A toy robot's blaster is a hollow gun in two halves, and this is the half that it lies on when put down. From the seam and a datum point by the breech (s toward the muzzle, t toward the grip, mm), the upper half is held by three 2.2 x 6 tapping screws, entered from its side, at (16.7, 13.6), (72, 8) and (14.9, 56.5). Their heads seat 1.4 mm above the seam, but 2.6 mm in the grip, where the upper half's screw post stops 1.2 mm short of the seam. The muzzle's 6 mm neck passes the end wall at s = 82, t = 17, with an 8.4 flange behind it. The sight's tongue, 14 x 3, passes the edge at t = 2 between s = 35 and 49, with a 17 long flange inside. The grip leans back by 10.5 degrees and ends as a tang, 10 square over both halves, for a fist's socket 15 deep. The whole blaster may weigh 25 g. Annual quantity: 60,000.

To stay light the half is a hollow ABS shell with 1.5 mm walls, injection moulded and parted on the seam. If the large panel at the breech and the one nearest the muzzle were solid, the ABS would be 3.3 mm thick there, over twice the wall, and would sink as it cools. So both are hollowed from inside by 1.8 mm, which leaves 1.5 mm at their flat tops. The hollows' sides slope with the panels' own, and leave just under 2 mm round the large one and 1.5 mm round the narrow groove in the other. The screw boss at (16.7, 13.6) stands over the large hollow, so it runs 1.8 mm deeper, with its pilot, to stand on that floor. Where this boss meets the panel's sloping edge, one spot stays 2.8 mm thick, and a slight sink may show there. The body is 8.5 mm deep on this side. The raised panels are low and flat-topped, so the gun lies steadily.

All three screws bite here, in bosses of 4.8 mm with 1.7 mm pilots. Their heads are in the upper half, and this side shows no screws. In the grip the boss rises 1.2 mm past the seam.

Half of a 6.1 mm hole in the end wall and half of a slot 14.1 mm long in the edge take the necks of muzzle and sight. Their flanges lie inside, so closing the halves traps both without glue.

The grip runs on as half of the tang, 5 mm deep, in one piece with the body, so the fist's pull goes straight into the shell. A thin guard stands off the barrel and is open toward the grip.

CAD program (CadQuery, mm):

```python
"""Blaster lower."""

import math
import cadquery as cq

THIN_WALL = 1.5
DRAFT = 1.0
RIB_DRAFT = 0.65
BORE_DRAFT = 0.56
SMALL_L = 6
SMALL_BOSS_D, SMALL_PILOT_D = 4.8, 1.7
TANG = 10


def tan(angle):
    return math.tan(math.radians(angle))


def polar(radius, angle):
    return radius * math.cos(math.radians(angle)), radius * math.sin(math.radians(angle))


BLASTER_OUTLINE = [(-8, 2, 7), (82, 2, 2), (82, 23.5, 2), (46, 24), (40, 31, 1), (6, 30.5, 8), (-10, 22, 8)]
GRIP_AT, GRIP_LEAN, GRIP_L = (20.5, 26), 10.5, 37  # the blaster's grip ends in a tang
GRIP_OUTLINE = [(TANG / 2, 0), (TANG / 2, GRIP_L, 2), (-TANG / 2, GRIP_L, 2), (-TANG / 2, 0)]
GRIP_ROOT = [(-7.5, 0), (10.5, 0), (8.5, 10, 4), (3.8, 15), (-3.8, 15), (-7, 11, 4)]
BREECH_COVER = [(-7, 5.2, 7), (34.5, 11.5, 1.5), (2, 27.4, 9), (-7.6, 21.5, 7)]
MUZZLE_PANEL = [(49, 16.5), (79, 16.5), (79, 21), (45.6, 21.4)]
BLASTER_GUARD, GUARD_HALF = [
    (78.4, 21), (81.4, 21), (74.6, 41, 2), (63, 40.2, 3), (57.5, 43.4, 1), (48.5, 43.4, 1), (48, 40.6),
    (44, 40.4, 0.8), (44, 37.6, 0.8), (49.5, 37.4), (51.5, 40.2), (56.5, 40.2), (62, 37.2, 3), (72.2, 37.8, 1.5),
], 6.5
GRIP_SCREW = polar(GRIP_L - 6, 90 + GRIP_LEAN)
BLASTER_SCREWS = [
    ((16.7, 13.6), 0),
    ((72, 8), 0),
    ((GRIP_AT[0] + GRIP_SCREW[0], GRIP_AT[1] + GRIP_SCREW[1]), 1.2),
]  # place, and height where boss and well meet
BLASTER_HALF, BLASTER_NOSE, MUZZLE_T, SIGHT_S, BLASTER_FLOOR = 8.5, 82, 17, (35, 49), 1.4


def outline(points, height, inset=0.0):
    """The wire of an outline moved in by inset, with radii that fit their sides."""
    ring = [cq.Vector(*p[:2]) for p in points]
    turn = math.copysign(1, sum(a.cross(b).z for a, b in zip(ring, ring[1:] + ring[:1])))
    path = cq.Workplane("XY", origin=(0, 0, height))
    for i, here in enumerate(ring):
        a, b = here - ring[i - 1], ring[(i + 1) % len(ring)] - here
        bend = math.atan2(a.cross(b).z, a.dot(b))
        half_tan = math.tan(abs(bend) / 2)
        u, v = a.normalized(), b.normalized()
        corner = here + cq.Vector(0, 0, 1).cross(u + v) * (turn * inset / (1 + math.cos(bend)))
        radius = 0
        if len(points[i]) > 2:
            radius = min(points[i][2], 0.49 * min(a.Length, b.Length) / half_tan)
            radius = max(radius - inset * turn * math.copysign(1, bend), 0.15)
        start = corner - u * (radius * half_tan)
        path = path.lineTo(start.x, start.y) if i else path.moveTo(start.x, start.y)
        if radius:
            middle = corner + (v - u).normalized() * (radius * (1 / math.cos(bend / 2) - 1))
            path = path.threePointArc(middle, corner + v * (radius * half_tan))
    return path.close().val()


def pad(points, h0, h1, draft=DRAFT, inset=0.0, edge=0.0, past=0.0):
    """An outline, true at h0, drafted down to h1, where edge chamfers it; it runs on above h0 by past."""
    low = inset + (h0 - h1 - edge) * tan(draft)
    levels = [(h0 + past, inset - past * tan(draft)), (h1 + edge, low)]
    if edge:
        levels.append((h1, low + edge))
    return cq.Workplane(obj=cq.Solid.makeLoft([outline(points, h, i) for h, i in levels], True))


def bulge(points, height, wall, draft=DRAFT, edge=0.8):
    """A pad that rises from the parting; with a wall, the room inside it."""
    return pad(points, 0, wall - height, draft, wall, max(edge - 0.6 * wall, 0.2), past=1.5 if wall else 0)


def turned(profile, at):
    """A profile (radius, height) revolved about an upright axis."""
    return cq.Workplane("XZ").polyline(profile).close().revolve(360, (0, 0), (0, 1)).translate((*at, 0))


def hole(at, d, h0, h1):
    return cq.Workplane("XY", origin=(*at, h0)).circle(d / 2).extrude(h1 - h0)


def boss(at, d=SMALL_BOSS_D, pilot=SMALL_PILOT_D, length=45):
    """The boss that a tapping screw bites in, cored down to the wall."""
    mouth = pilot / 2 + 0.05
    return turned(
        [
            (mouth, 0),
            (d / 2, 0),
            (d / 2 + length * tan(RIB_DRAFT), -length),
            (mouth - length * tan(BORE_DRAFT), -length),
        ],
        at,
    )


def blaster_body(wall=0.0):
    grip = (
        bulge(GRIP_OUTLINE, TANG / 2, wall)
        .union(bulge(GRIP_ROOT, 6.2, wall, 2, 1))
        .rotate((0, 0, 0), (0, 0, 1), GRIP_LEAN)
        .translate((*GRIP_AT, 0))
    )
    return bulge(BLASTER_OUTLINE, BLASTER_HALF, wall, 2, 2.2).union(grip)


top = BLASTER_HALF
floor = top + 1.8 - THIN_WALL  # of the hollows in the two tallest panels

part = (
    blaster_body()
    .union(pad(BLASTER_GUARD, 0, -GUARD_HALF, draft=1.5, edge=0.4))  # a thin guard stands off the barrel, open toward the grip
    .union(pad(BREECH_COVER, 0.8 - top, -top - 1.8, draft=35))
    .union(pad(MUZZLE_PANEL, 0.5 - top, -top - 1.8, draft=20))
    .union(pad([(38, 4.6), (65, 4.6), (65, 7.6), (36, 7.6)], 0.5 - top, -top - 0.8, draft=20))
)
for k in range(3):  # louvres
    x = 4.4 * k
    louvre = [(34.4 + x, 15), (36.9 + x, 15), (28.4 + x, 28), (25.9 + x, 28)]
    part = part.union(pad(louvre, 0.5 - top, -top - 1, draft=15))

# hollows, so that these panels don't sink
part = (
    part.cut(blaster_body(THIN_WALL))
    .cut(pad(BREECH_COVER, 1.6 - top, -floor, draft=35, inset=1.8))
    .cut(pad(MUZZLE_PANEL, 1.6 - top, -floor, draft=20, inset=1.2))
)

# the first screw's boss runs down to that floor
room = blaster_body(THIN_WALL / 2).union(hole(BLASTER_SCREWS[0][0], 6, -6, -floor - THIN_WALL / 2))
for at, meet in BLASTER_SCREWS:
    part = part.union(boss(at).intersect(room))
    if meet:
        r, bore = SMALL_BOSS_D / 2, SMALL_PILOT_D / 2 + 0.05
        part = part.union(turned([(bore, 0), (r, 0), (r - meet * tan(DRAFT), meet), (bore, meet)], at))
        part = part.cut(hole(at, SMALL_PILOT_D - 0.1, 0, meet + BLASTER_FLOOR - SMALL_L - 0.55))

muzzle = cq.Workplane("YZ", origin=(BLASTER_NOSE - 3, MUZZLE_T, 0)).circle(6.1 / 2).extrude(6)
sight = cq.Workplane("XY").box(SIGHT_S[1] - SIGHT_S[0] + 0.1, 5, 3.1).translate((sum(SIGHT_S) / 2, 2.5, 0))

result = part.cut(muzzle).cut(sight)
```
